- Job: passes a coil spring's push to the tail of a toy missile, and stays captive in the barrel.
- Datum: a shoulder inside the barrel. Ahead of it the bore is 5.1 mm; behind it a chamber widens from 7.4 to 7.8 mm.
- Missile: when loaded, its tail stands 1 mm behind the shoulder. It must be driven 14 mm forward.
- Spring: 6 mm outside, 0.45 mm wire, 23 mm free, 0.23 N/mm. It bears on a wall 22.8 mm behind the shoulder and is about 7.3 mm long when loaded.
- A child may push the missile 1 mm past its loaded place, and no further.
- A sprung catch plate crosses the bore 2.2 to 4.6 mm ahead of the shoulder. Its edge stands 1.5 mm off the axis and gives way sideways.
- Load: up to 3.9 N, and a 0.03 J blow on the shoulder when fired.
- 200,000 a year, unlubricated.

The piece slides dry and ends each shot with a blow, so it is moulded in acetal.

- **Rod:** 3.6 mm in diameter and 13 mm long. It has 0.75 mm a side in the bore, so it can move aside where the catch leans on it. With the flange on the shoulder its nose stands 13 mm ahead, which gives the missile its 14 mm.
- **Flange:** 7 mm across and 1.5 mm thick. It is too big for the 5.1 mm bore, so it keeps the plunger captive, and the spring bears on its back.
- **Tail:** a spigot tapering from 3.6 to 3.0 mm centres the spring, whose inside is 5.1 mm. It ends 1.04 mm short of the rear wall when loaded. A harder push therefore bottoms the plunger, not the spring.
- **Mould:** it parts at the flange. One side of the flange is cut flat, 3 mm from the axis, so that the gate's stub can't rub in the chamber.

The model, in CadQuery:

```python
"""Plunger, drawn in its loaded place. z (w in the profiles) runs backward along the barrel's axis, and the barrel's shoulder lies at z = 33.5."""

import cadquery as cq

DRAFT = 1  # degrees
MISSILE_OUT = 17
MISSILE_L = 51.5
BARREL_END = 56
CHAMBER_FLOOR = 33.5
STROKE, PLUNGER_D, PLUNGER_FLANGE_D, PLUNGER_FLANGE_T = 14, 3.6, 7, 1.5
LAUNCH_SPRING = dict(wire=0.45, outer=6, coils=9, free=23)  # 0.23 N/mm: 4 N to load, 0.03 J, some 6 m/s
PLUNGER_FLAT = 3  # on its flange, for the gate's vestige
OVERTRAVEL = 1  # past the catch, until the plunger bottoms and spares the spring


def plunger_flange():
    return CHAMBER_FLOOR + STROKE


def launch_spring_length():
    return BARREL_END + 0.3 - plunger_flange() - PLUNGER_FLANGE_T - 0.04


r, flange, spigot = PLUNGER_D / 2, PLUNGER_FLANGE_D / 2, LAUNCH_SPRING["outer"] / 2 - 1.2
nose, low, high = MISSILE_L - MISSILE_OUT, plunger_flange(), plunger_flange() + PLUNGER_FLANGE_T
tail = high + launch_spring_length() - OVERTRAVEL

flat = (
    cq.Workplane("XY", origin=(0, 0, low - 0.1))
    .center((PLUNGER_FLAT + flange + 1) / 2, 0)
    .rect(flange + 1 - PLUNGER_FLAT, 2 * flange)
    .extrude(high - low + 0.2, taper=-DRAFT)
)
plunger = (
    cq.Workplane("XZ")
    .polyline([(0, nose), (r - 0.5, nose), (r - 0.2, nose + 0.4), (r, low), (flange, low), (flange - 0.05, high), (spigot, high), (spigot - 0.3, tail), (0, tail)])
    .close()
    .revolve(360, (0, 0), (0, 1))
    .cut(flat)
)

result = plunger
```
